One bolt serves as the lower hinge pin of a cabinet door and as a latch. It slides at right angles to the door's end.

Distances from the door's end face, positive into the door:
- Guide holes of 6.6 mm at 0 to 1.5, 45.5 to 47 and 61 to 62.5.
- The frame's rail is 3 mm outside, 1.5 thick, with a 6.6 mm hole; for a latch it is a slot, 9 long and 6.6 wide. The bolt must enter it by at least 4 mm at full thickness, and find it when 1 mm off.
- Stroke 11 mm; drawn, nothing may stand out.
- A spring of 7 mm bore pushes it out from the guide at 45.5. Its other end needs a seat on the bolt at 11.5.
- A 3 mm spring pin is the handle; its axis is at 48.5 with the bolt out.
- Up to 450 N sideways at the rail.
- 4,000 a year, handled bare.

The holes call for a 6 mm bar. Free-cutting bright steel comes true to size, so only the ends and the clip's groove are turned; zinc protects it.

The bolt is 75 long. It stands out 10 mm, which puts 4.5 mm of full thickness past the rail's near face. Drawn by 11, it ends 1 mm inside the door. At the other end it still passes the last guide by 2.5 mm when out.

The tip tapers from 6 to 4 mm over 2.5, so it slides in when 1 mm off.

The spring's seat is a standard 5 mm retaining clip, in a groove 0.75 wide. The groove is the weakest place. The rail's force acts 4.5 mm outside the first guide, and the next guide is 45.5 further in: 450 × 4.5 × 35.5 / 45.5 = 1,580 N mm, or 129 MPa on 5 mm. That is well within bright-drawn steel.

A 3 mm cross hole takes the handle, drilled in a jig.

The model, in FreeCAD:

```python
"""Spring bolt. z = 0 is the door's end face, with the bolt shot."""

import FreeCAD as App
import Part
from FreeCAD import Vector

T = 1.5
PIN_D = 6
BOLT_L = 75
THROW = 10
CHAMFER = 1
TAPER = 2.5
HANDLE_D = 3
LUG_Z = 45.5
HANDLE_Z = LUG_Z + T + HANDLE_D / 2
FITTED = 34
GROOVE_D, GROOVE_W, CLIP_T = 5, 0.75, 0.7  # DIN 6799 5, the spring's lower seat
CLIP_Z = LUG_Z - FITTED - CLIP_T

profile = [
    (0, -THROW),
    (PIN_D / 2 - CHAMFER, -THROW),
    (PIN_D / 2, TAPER - THROW),
    (PIN_D / 2, CLIP_Z),
    (GROOVE_D / 2, CLIP_Z),
    (GROOVE_D / 2, CLIP_Z + GROOVE_W),
    (PIN_D / 2, CLIP_Z + GROOVE_W),
    (PIN_D / 2, BOLT_L - THROW - CHAMFER),
    (PIN_D / 2 - CHAMFER, BOLT_L - THROW),
    (0, BOLT_L - THROW),
]
outline = Part.makePolygon([Vector(x, 0, z) for x, z in profile + profile[:1]])
bolt = Part.Face(outline).revolve(Vector(0, 0, 0), Vector(0, 0, 1), 360)

handle_hole = Part.makeCylinder(
    HANDLE_D / 2, 2 * PIN_D, Vector(0, -PIN_D, HANDLE_Z), Vector(0, 1, 0)
)

result = bolt.cut(handle_hole)
Part.show(result)
```
